We need 800 a year of the piece that joins a cart's rear caster to its rocking arm, for left and right sides. Datum is the swivel axis, x outward, y rearward. The caster's top plate, 105 x 80 mm with four M8 bolts 80 x 60 mm apart, and the arm's 40 mm wide top face are level with each other, and the piece lies on both. The arm ends at y -55 and has M8 threads at x -29 and -9, y -117 and -73. Above is 8 mm of height to the chassis plate, through which the piece rises up to 17 mm in an opening. That opening starts at x -56.5 and runs from y -139 to 44, but ahead of y -87 it reaches only to x 8. The wheel pushes up with 600 N, 38 mm behind the swivel, and twice that off a sill. Indoor use.

Both neighbours share one level, so a flat plate is enough, and it can use the full 8 mm of height. It is laser cut, drilled and tapped, then zinc plated.

The outline follows the opening with about 4 mm beside it and 10 mm ahead: 105 mm wide over the caster, 56.5 mm wide at the neck over the arm. The neck is the weak place. 600 N acts 111 mm behind the rear arm screws, and about 60 N m of that reaches the neck. Its section is 56.5 x 8² / 6 = 603 mm³, so the stress is 100 MPa, and 200 off a sill. S355 keeps a factor of 1.8 there; S235 would keep less than 1.2.

The caster's M8 threads go right through and the arm's holes are plain 9 mm, so the same plate, turned over, serves the other side. A 40 mm hole lies over the swivel.

The part in CadQuery (millimetres):

```python
"""Caster shoe. Carries a rear caster on the arm's tail; turned over, it serves the right side.

Drawn for the left side, with the swivel axis at x = 203, y = 305; z = 0 is the middle of the thickness.
"""

import cadquery as cq

SIDES = (1, -1)  # left, right
CORNERS = ((1, -1), (-1, -1), (1, 1), (-1, 1))  # front left, front right, rear left, rear right
PLATE_Z = 155
CASTER_X = 203
CASTER_Y = 305
CASTER_H = 147
CASTER_PLATE = (105, 80, 4)
CASTER_HOLES = (80, 60)
CASTERS = [(a * CASTER_X, b * CASTER_Y) for a, b in CORNERS]
CASTER_BOLTS = [(x + a * CASTER_HOLES[0] / 2, y + b * CASTER_HOLES[1] / 2) for x, y in CASTERS for a, b in CORNERS]
REAR_BOLTS = CASTER_BOLTS[8:]
ARM_X = 184
SHOE_T = PLATE_Z - CASTER_H
SHOE_Y = (176, 228)
SHOE_NECK = 207
SHOE_SCREWS = [(ARM_X + a * 10, y) for y in (188, 232) for a in SIDES]


def outline(corners, thickness):
    """A plate, centred on z = 0, from (x, y, radius) corners."""
    plate = cq.Workplane("XY").polyline([c[:2] for c in corners]).close().extrude(thickness / 2, both=True)
    for corner in corners:
        x, y, radius = corner
        plate = plate.edges(cq.selectors.NearestToPointSelector((x, y, 0))).fillet(radius)
    return plate


SHOE_IN, SHOE_OUT, SHOE_END = CASTER_X - CASTER_PLATE[0] / 2, CASTER_X + CASTER_PLATE[0] / 2, CASTER_Y + CASTER_PLATE[1] / 2

plan = [(SHOE_IN, SHOE_Y[0], 6), (SHOE_NECK, SHOE_Y[0], 6), (SHOE_NECK, SHOE_Y[1], 8), (SHOE_OUT, SHOE_Y[1], 14), (SHOE_OUT, SHOE_END, 10), (SHOE_IN, SHOE_END, 10)]
shoe = (
    outline(plan, SHOE_T)
    .faces(">Z")
    .workplane(origin=(0, 0, 0))
    .pushPoints(SHOE_SCREWS)
    .hole(9)
    .pushPoints(REAR_BOLTS[:4])
    .hole(8)
    .pushPoints([CASTERS[2]])
    .hole(40)
)

result = shoe
```
